Each boot of a toy robot needs a coloured plate on its toe. It hides the seam between the boot's halves and is the first thing to hit a wall when the arms hang down, at 0.15 m/s.

Datum: floor, in the seam; x to the rear, y up, z sideways. The peg hole is 2.5 across and 3.2 deep, lies half in each boot half at (-44.4, 6), and points 9° below forward.

The toe is a smooth surface. At x = -44.4 it spans y = 6.8 to 12 and is 7.5 wide each side of the seam; at -43.9, 4.2 to 15.4 and 10.9; at -42.5, 1.9 to 18.8 and 13. A band out to z = ±10.3 stands 0.6 proud of it, and the plate sits on that band. Another plate begins above at y = 14. Stay clear of the floor.

Two per robot, so 200,000 a year, in two colours.

Coloured ABS, moulded: the colour goes right through, so knocks against skirting boards don't show as they would on paint.

The plate is 18.4 x 7, which keeps it on the band and more than 2 mm off the floor. Its back is cut to the band's surface with 0.04 for glue, so a bump goes straight into the boot and not into the peg. The face is crowned, radius 70 across and 16 up and down, with its edges rounded by 0.7. A raised bar along the middle, 0.6 high, meets the wall first.

One 2.4 peg, 2.8 deep, goes into the hole across the seam. The fitted back stops the plate from turning, so one is enough. The shape is symmetric and serves both boots.

The model, in build123d:

```python
"""Toe plate. Its origin is the brief's point (-44.4, 6) in the seam; X runs sideways, Y up the toe, and Z out of it, 9° below forward."""

import math
from functools import cache
from build123d import *

SKIN_DRAFT = 1.8
TALL = 30  # where a post ends unless told
GLUE_GAP = 0.04
FOOT = (  # toward the toe, sole, top, depth, fullness below and above
    (-29.3, 4, 11, 12, (4, 3)), (-28.7, 2.4, 12.6, 14, (4.4, 3)), (-26.3, 1.4, 14, 16, (4.8, 3)), (-19, 1.4, 16, 17.4, (4.8, 3)), (-2, 1.4, 21, 17.8, (4.8, 3.2)),
    (13, 1.4, 26.2, 17.9, (4.8, 3.3)), (21, 1.4, 26.7, 18, (4.8, 3.3)), (28, 1.4, 26.4, 17.8, (5.4, 3.2)), (34.5, 1.3, 24.8, 16.7, (6.5, 3.1)), (39.6, 1.3, 21.9, 14.9, (6.5, 3.2)),
    (42.5, 1.9, 18.8, 13, (5.6, 3.4)), (43.9, 4.2, 15.4, 10.9, (4, 3.5)), (44.4, 6.8, 12, 7.5, 3),
)
TOE_BAND = 0.6
PLATES = {  # place on the seam, tilt, outline, crown across and along, half the peg spacing
    "shin": ((-15, 44.4), 7, ((12.9, -6.8, 1.3), (12.9, 5.9, 3.5), (0, 7.4, 80)), (75, 0), 3.5),
    "instep": ((-42.5, 18.6), 32, ((9.3, -5.4, 0.8), (8.6, 5.6, 0.8)), (90, 19), 2.6),
    "toe": ((-44.4, 6), -9, ((9.2, -3.5, 0.8), (9.2, 3.5, 0.8)), (70, 16), 0),
    "forearm": ((-13.9, -13), 0, ((6.2, -8, 1.2), (9.2, 5.8, 2.4), (0, 9.4, 16)), (18, 0), 4),
}
PLATE_T, PLATE_PEG_D = 1.7, 2.4
CUT = Mode.SUBTRACT


def slope(angle):
    return math.tan(math.radians(angle))


def both(corners):
    """A symmetric outline from its half at +X."""
    return (*corners, *((-c[0], *c[1:]) for c in corners[::-1] if c[0]))


def span(x0, y0, x1, y1):
    return (x0, y0), (x1, y0), (x1, y1), (x0, y1)


def around(at, width, height):
    return span(at[0] - width / 2, at[1] - height / 2, at[0] + width / 2, at[1] + height / 2)


def outline(corners, radius=0, grow=0, z=0):
    """A closed outline through corners (x, y) or (x, y, radius), moved outward by grow."""
    if sum(a[0] * b[1] - a[1] * b[0] for a, b in zip(corners, (*corners[1:], corners[0]))) < 0:
        corners = corners[::-1]
    points, bends, edges = [Vector(c[0], c[1], z) for c in corners], [], []
    for k, (corner, p) in enumerate(zip(corners, points)):
        a, b = (p - points[k - 1]).normalized(), (points[(k + 1) % len(points)] - p).normalized()
        turn, out = math.atan2(a.cross(b).Z, a.dot(b)) / 2, Vector(a.Y + b.Y, -a.X - b.X).normalized()
        r, way = corner[2] if len(corner) > 2 else radius, math.copysign(1, turn)
        r, p = r and max(r + grow * way, 0.1), p + out * (grow / math.cos(turn))
        bends.append((p - a * (r * math.tan(abs(turn))), p - out * (way * r * (1 / math.cos(turn) - 1)), p + b * (r * math.tan(abs(turn)))))
    for (start, middle, end), following in zip(bends, bends[1:] + bends[:1]):
        if (end - start).length > 1e-6:
            edges.append(Edge.make_three_point_arc(start, middle, end))
        edges.append(Edge.make_line(end, following[0]))
    return Wire(edges)


def prism(corners, z0, z1, radius=0, draft=0, grow=0):
    """The outline extruded from z0 to z1; a positive draft narrows it on the way."""
    start = outline(corners, radius, grow, z0)
    if not draft:
        return Solid.extrude(Face(start), (0, 0, z1 - z0))
    return Solid.make_loft([start, outline(corners, radius, grow - slope(draft) * abs(z1 - z0), z1)], ruled=True)


def turned(profile, axis="Z", arc=360):
    """A profile of (radius, along) revolved about X, Y or Z; half a turn about X or Y lies above Z = 0."""
    body = Solid.revolve(Face(outline(profile)), arc, Axis((0, 0, 0), (0, -1, 0)))
    return {"X": Rot(0, 0, -90), "Y": Rot(0, 0, 0), "Z": Rot(90, 0, 0)}[axis] * body


def post(at, d, z0, z1=TALL, draft=0):
    """A round of diameter d at z0; a positive draft narrows it toward z1."""
    return Pos(*at[:2]) * turned(((0, z0), (d / 2, z0), (d / 2 - slope(draft) * abs(z1 - z0), z1), (0, z1)))


def blended(rows, step=4):
    """More rows, on curves that pass through the given ones and never overshoot them."""
    gaps = [math.hypot(b[0] - a[0], max(abs(v - u) for u, v in zip(a[1:4], b[1:4]))) for a, b in zip(rows, rows[1:])]
    rates = [[(v - u) / gap for u, v in zip(a, b)] for a, b, gap in zip(rows, rows[1:], gaps)]
    slopes = [rates[0], *([2 * p * q / (p + q) if p * q > 0 else 0 for p, q in zip(a, b)] for a, b in zip(rates, rates[1:])), rates[-1]]
    for a, b, p, q, gap in zip(rows, rows[1:], slopes, slopes[1:], gaps):
        count = math.ceil(gap / step) + 1
        for t in (k / count for k in range(count)):
            yield [(1 + 2 * t) * (1 - t) ** 2 * u + t * (1 - t) ** 2 * gap * r + t * t * (3 - 2 * t) * v + t * t * (t - 1) * gap * s for u, v, r, s in zip(a, b, p, q)]
    yield rows[-1]


@cache
def sections(rows, count=24):
    """Points and normals on the arches of a half body. Fullness 2 is an ellipse, 5 nearly square."""
    middle, reach, lean = (rows[0][0] + rows[-1][0]) / 2, (rows[-1][0] - rows[0][0]) / 2, slope(SKIN_DRAFT)
    arches = []
    for y, x0, x1, depth, n0, n1, rise in blended([(*r[:4], *(r[4] if isinstance(r[4], tuple) else (r[4], r[4])), sum(r[5:])) for r in rows]):
        arches.append([])
        for k in range(count + 1):
            c, s = math.cos(k * math.pi / count), math.sin(k * math.pi / count) * (0 < k < count)
            n = n1 if c > 0 else n0
            r = (abs(c) ** n + s**n) ** (-1 / n)
            z = depth * r * s
            x = (x0 + x1) / 2 + ((x1 - x0) / 2 - lean * z) * r * c
            shoulder = math.sin(min(max(abs(x) - 5, 0) / 40, 1) * math.pi / 2) ** 2
            arches[-1].append(Vector(x, y - (y - middle) / reach * lean * z + rise * shoulder, z))

    def tangent(line, k):
        return sum(((b - a).normalized() for a, b in zip(line[max(k - 1, 0) :], line[max(k, 1) : k + 2])), Vector())

    def normal(i, k):
        end = (i == len(arches) - 1) - (i == 0)
        n = Vector(0, end, 0) if end else tangent([arch[k] for arch in arches], i).cross(tangent(arches[i], k))
        return Vector(n.X, n.Y, n.Z * (0 < k < count)).normalized()

    return [[(p, normal(i, k)) for k, p in enumerate(arch)] for i, arch in enumerate(arches)]


@cache
def half(rows, grow=0):
    """The half body above Z = 0, lofted along Y through its rows, its skin moved outward by grow."""
    skin = Face.make_surface_from_array_of_points([[p + n * grow for p, n in arch] for arch in sections(rows)], tol=0.02, min_deg=3, max_deg=3)
    rims, ends = ([e for e in skin.edges() if ((e @ 0.5).Z < 1e-4) == low] for low in (True, False))
    chords = [Edge.make_line(e @ 0, e @ 1) for e in ends]
    return Solid(Shell([skin, *(Face(Wire([e, chord])) for e, chord in zip(ends, chords)), Face(Wire(rims + chords))]))


def foot(grow=0):
    return Rot(0, 0, 90) * half(FOOT, grow)


def within(body, *stencils):
    """What lies of the body inside each stencil."""
    return [piece for stencil in stencils for piece in body.intersect(stencil).solids()]


def crown(across, along, z):
    """All below a face that is crowned across, and along unless that radius is 0, with its top at z."""
    small, large = sorted((across, along or math.inf))
    reach = min(0.95 * small, 20)
    drop = small - math.sqrt(small**2 - reach**2)
    arc = Edge.make_three_point_arc((-reach, 0, z - drop), (0, 0, z), (reach, 0, z - drop))
    section = Face(Wire([arc, *Wire.make_polygon([(reach, 0, z - drop), (reach, 0, -18), (-reach, 0, -18), (-reach, 0, z - drop)], close=False).edges()]))
    if not along:
        return Solid.extrude(Pos(0, -16) * section, (0, 32, 0))
    axis, sweep = Axis((0, 0, z - large), (1, 0, 0)), math.degrees(16 / large)
    return Rot(0, 0, 90 * (along < across)) * Solid.revolve(section.rotate(axis, -sweep), 2 * sweep, axis)


def plate_frame(name):
    place, tilt = PLATES[name][:2]
    return Pos(*place) * Rot(0, 0, -tilt) * Rot(0, -90, 0)


def plate_pegs(name):
    return [(0, y) for y in sorted({-PLATES[name][4], PLATES[name][4]})]


def plate(name, skin, fields, grooves=()):
    """A crowned plate that lies on the seam of two shells, with raised fields and pegs."""
    _, _, corners, radii, _ = PLATES[name]
    seat = plate_frame(name).inverse() * skin
    with BuildPart() as trim:
        add(within(prism(both(corners), -8, 5), crown(*radii, PLATE_T)))
        fillet(trim.faces().sort_by(Axis.Z)[-1].edges(), 0.7)
        relief = within(crown(*radii, PLATE_T + 0.6), *(prism(field, PLATE_T - 0.8, PLATE_T + 0.7, r, 30, 0.5) for field, r in fields))
        add(relief)
        add([seat, seat.mirror(Plane.YZ), *grooves], mode=CUT)
        add([post(p, PLATE_PEG_D, -2.8, 0.8) for p in plate_pegs(name)])
    return trim.part


@cache
def make_toe_plate():
    return plate("toe", foot(TOE_BAND + GLUE_GAP), [(around((0, 0.3), 14.6, 1.9), 0.7)])


result = make_toe_plate()
```
